A slim gripper has to be mounted on a robot's tool face, with the sheet bracket of a camera held in between.

- Datum: the tool face, z toward the gripper.
- Tool face: 63 mm across; recess 31.5 mm across and 6 mm deep; four M6 threads on a 50 mm circle at 45°, for screws 20 mm long; a 6 mm dowel on the same circle at 180° that stands out 8.5 mm.
- Bracket: 3 mm thick on the tool face, with holes that clear recess, screws and dowel. It has no other fastening and carries about 1 kg, 125 mm off the axis.
- Gripper: its end face, 42 × 34 mm, lies at z = 17, with a 24 mm bore in the middle. Two M4 screws come in through its 34 mm thickness at z = 23, at 90° and 270°. The bore is free up to z = 34.
- Load: a 1.5 kg part at z = 214, doubled by acceleration: about 6 N m at the gripper's end face.
- Dry workshop, 500 a year.

Three things share one axis here: tool face, bracket and gripper. A stepped piece turned from 6061-T6 centres them.

A spigot of 31.46 mm passes through the bracket and goes 5 mm into the recess, 1 mm short of its floor, so the faces seat first. The disc is 68 mm across, wider than the tool face, so the bracket is pressed flat out to that face's edge, 6.5 mm beyond the screw circle, which keeps the off-axis camera from tilting it.

The gripper's end face partly covers the four M6 screws. Their heads therefore sit in 6.5 mm counterbores, and the gripper goes on after them. This leaves 9.5 mm of each 20 mm screw in the tool face's threads. The dowel hole is 8 mm deep and fixes the angle.

A boss of 23.96 mm, 12 mm long, fills the gripper's bore up to z = 29 and takes the bending moment: 6,000 / 1,340 = 4.5 MPa at its root. Two radial M4 threads in it hold the gripper. An 8 mm bore runs through the whole piece.

CAD program (FreeCAD, mm):

```python
"""Tool adapter."""

import math

import FreeCAD as App
import Part
from FreeCAD import Vector

PILOT_PLAY = 0.04  # off the shaft of each pilot
LEAD_IN = 0.5  # chamfer on turned edges
CLEARANCE = {2: 2.4, 2.5: 2.9, 3: 3.4, 4: 4.5, 5: 5.5, 6: 6.6, 8: 9}
HEAD = {2: 3.8, 2.5: 4.5, 3: 5.5, 4: 7, 5: 8.5, 6: 10, 8: 13}  # ISO 4762
ISO_RECESS = 31.5
ISO_PCD = 50
ISO_DEPTH = 6
BRACKET_T = 3
ADAPTER_D, ADAPTER_END, ADAPTER_BOSS_L = 68, 17, 12
MOTOR_BORE = 24


def half_section(start, outside, inside):
    """Outer and inner contour of a turned shape, with a lead-in on every outside edge."""
    def corners(steps):
        starts = [start] + [z for _, z in steps[:-1]]
        return [Vector(d / 2, 0, z) for (d, end), begin in zip(steps, starts) for z in (begin, end)]

    loop = corners(outside) + corners(inside)[::-1]
    points = []
    for k, p in enumerate(loop):
        come, go = p - loop[k - 1], loop[(k + 1) % len(loop)] - p
        if come.cross(go).y < 0:
            edge = min(LEAD_IN, round(0.3 * min(come.Length, go.Length), 1))
            points += [p - come * (edge / come.Length), p + go * (edge / go.Length)]
        else:
            points.append(p)
    return points


def turn(points):
    section = Part.Face(Part.makePolygon(points + points[:1]))
    return section.revolve(Vector(0, 0, 0), Vector(0, 0, 1), 360)


def drill(places, d, depth):
    """Cylinders that go in from each place, against the way it faces."""
    return [Part.makeCylinder(d / 2, depth, point, facing * -1) for point, facing in places]


def spaced(count, first=0):
    return [first + 360 * k / count for k in range(count)]


def outward(angle):
    return Vector(math.cos(math.radians(angle)), math.sin(math.radians(angle)), 0)


def circle_of(pcd, angles, z, facing=1):
    """Places on a bolt circle that face up or down the axis."""
    return [(outward(a) * (pcd / 2) + Vector(0, 0, z), Vector(0, 0, facing)) for a in angles]


def round_about(r, angles, z):
    """Places that face away from the axis."""
    return [(outward(a) * r + Vector(0, 0, z), outward(a)) for a in angles]


def passing(places, m, depth, sunk):
    """Clearance holes, counterbored for a cap screw."""
    return drill(places, HEAD[m] + 0.5 + 0.5 * (m > 5), sunk) + drill(places, CLEARANCE[m], depth)


ISO_ANGLES = spaced(4, 45)
BOSS_SCREW_Z, BOSS_SCREW_ANGLES = ADAPTER_END + ADAPTER_BOSS_L / 2, (90, 270)


def tool_adapter():
    """Mates with ISO 9409-1-50-4-M6, through the camera bracket."""
    end = ADAPTER_END + ADAPTER_BOSS_L
    outside = [(ISO_RECESS - PILOT_PLAY, BRACKET_T), (ADAPTER_D, ADAPTER_END), (MOTOR_BORE - PILOT_PLAY, end)]
    piece = turn(half_section(1 - ISO_DEPTH, outside, [(8, end)]))

    flange_screws = passing(circle_of(ISO_PCD, ISO_ANGLES, ADAPTER_END), 6, ADAPTER_END - BRACKET_T, 6.5)
    dowel_hole = drill(circle_of(ISO_PCD, [180], BRACKET_T, -1), 6.02, 8)
    gripper_threads = drill(round_about(MOTOR_BORE / 2, BOSS_SCREW_ANGLES, BOSS_SCREW_Z), 4, MOTOR_BORE / 2 - 3)
    for hole in flange_screws + dowel_hole + gripper_threads:
        piece = piece.cut(hole)
    return piece


result = tool_adapter()
Part.show(result)
```
